When a scrubber drives into its dock, sprung pads, 60 mm wide and 8 mm high, press on two of these contacts and pass up to 50 A; they may arrive 20 mm off to either side and 4 mm high or low, and slide as they meet. Each contact sits on the flat front of an insulating block against two brass posts of 10 mm, 18 mm either side of its middle, through which M5 screws reach up to 7.8 mm beyond the block's face. The machine's plastic skin lies 5 mm ahead of that face and must not be touched by the pads, and 600 contacts are needed a year.

The pads can land anywhere in an area of 100 × 16 mm. A bar of 114 × 22 mm with a 2 mm chamfer round its front leaves a flat of 110 × 18 mm. The chamfer lets a sliding pad ride up instead of catching an edge, and the corners are rounded to 3 mm.

Copper keeps the contact cool and wears slowly. Current hardly matters to the section: 50 A in 286 mm² is 0.2 A/mm².

The thickness comes from the screws. They enter from behind, so the face stays whole. The two M5 threads are 8.8 mm deep, 1 mm more than the screws reach, and their drill goes a little deeper still without breaking through 13 mm. That thickness also brings the face 8 mm ahead of the skin. The bar is milled from flat stock, and its back stays flat to seat on the posts.

CAD program (CadQuery, mm):

```python
"""Charging contact."""

import cadquery as cq

PITCH = {3: 0.5, 4: 0.7, 5: 0.8, 6: 1, 8: 1.25, 10: 1.5}
CONTACT_SIZE = (114, 22, 13)
CONTACT_SCREWS = (-18, 18)
CONTACT_THREAD = 8.8


def tapped(d, depth, spare=3):
    """Blind tapped hole, upwards from the origin: the thread, and its drill some spare pitches deeper."""
    core, end = (d - PITCH[d]) / 2, depth + spare * PITCH[d]
    return (
        cq.Workplane("XZ")
        .polyline([(0, 0), (d / 2, 0), (d / 2, depth), (core, depth), (core, end), (0, end + 0.6 * core)])
        .close()
        .revolve(360, (0, 0), (0, 1))
    )


p = (
    cq.Workplane("XY")
    .box(*CONTACT_SIZE, centered=(True, True, False))
    .edges("|Z")
    .fillet(3)
    .faces(">Z")
    .edges()
    .chamfer(2)
)

hole = tapped(5, CONTACT_THREAD, spare=2)
for x in CONTACT_SCREWS:
    p = p.cut(hole.translate((x, 0, 0)))

result = p
```
